This wheel sits on the end of a cloth cutter's motor shaft, drives the knife through a crank pin and lends its rim to a rubber friction wheel. All distances run forwards from the front bearing's inner ring. The 12 mm shaft, with a 4 mm key and an M5 thread in its end, stops at 13.5 mm; the link swings across the shaft's axis from 20 mm on. The crank pin has a 7 mm press seat and stands 16 mm off the axis. The 8 mm wide tyre covers 10 to 18 mm and needs a 64 mm rim, on which it presses with 13 N. At 2,850 rpm the knife loads the pin with up to 100 N, and the moving parts leave about 700 g·mm of unbalance on the pin's side. Yearly need: 2,000.

The wheel is turned from C45 and its keyway broached. A 20 mm hub reaches back to the bearing. The rim is 11 mm wide, which leaves 1 mm and 2 mm beside the tyre.

The link passes only 1 mm in front of the face, so the retaining screw and its washer sit in a recess 17 mm across and 5.2 mm deep. The recess floor stands 0.3 mm proud of the shaft end, so the screw clamps the wheel against the bearing and not just its washer against the shaft.

Two windows on the pin's side remove about 610 g·mm, close to the unbalance asked for; the 90 g·mm left over pull with 8 N at 2,850 rpm. An 18 mm web between them holds the reamed pin hole with 5.5 mm of steel on each side, and a 4 mm rim stays whole outside them for the tyre.

The part in CadQuery (millimetres):

```python
"""Flywheel. z runs back from its front face, so the front bearing's inner ring lies at z = 19 and the shaft's end at z = 5.5."""

from math import acos, cos, sin
import cadquery as cq

FRONT_BEARING_Y = 19
SHAFT_Y = 5.5
KEY_W = 4
CRANK = 16
FLYWHEEL_D, FLYWHEEL_T = 64, 11

HUB_L, KEYWAY = FRONT_BEARING_Y, 7.8


def flywheel_windows():
    """Two windows beside the crank pin balance the link's big end and half of what goes up and down."""
    inner, outer, web = 11.5, FLYWHEEL_D / 2 - 4, 9
    a, b = acos(web / inner), acos(web / outer)
    window = (
        cq.Workplane("XY")
        .moveTo(inner, 0)
        .lineTo(outer, 0)
        .threePointArc((outer * cos(b / 2), outer * sin(b / 2)), (web, outer * sin(b)))
        .lineTo(web, inner * sin(a))
        .threePointArc((inner * cos(a / 2), inner * sin(a / 2)), (inner, 0))
        .close()
        .extrude(FLYWHEEL_T)
        .edges("|Z")
        .fillet(4.5)
    )
    return window.mirror("YZ", union=True)


def flywheel_blank():
    wheel = (
        cq.Workplane("XY")
        .circle(FLYWHEEL_D / 2)
        .extrude(FLYWHEEL_T)
        .faces("<Z")
        .edges()
        .chamfer(0.5)
        .faces(">Z")
        .workplane()
        .circle(20 / 2)
        .extrude(HUB_L - FLYWHEEL_T)
        .faces(">Z")
        .edges()
        .chamfer(0.5)
        .faces(">Z")
        .workplane()
        .hole(12)
    )
    return wheel.cut(cq.Workplane("XY").circle(17 / 2).extrude(SHAFT_Y - 0.3))


keyway = cq.Workplane("XY").center(0, -KEYWAY / 2).rect(KEY_W, KEYWAY).extrude(HUB_L)
crank_pin_hole = cq.Workplane("XY").center(0, CRANK).circle(7 / 2).extrude(FLYWHEEL_T + 1)

result = flywheel_blank().cut(keyway).cut(flywheel_windows()).cut(crank_pin_hole)
```
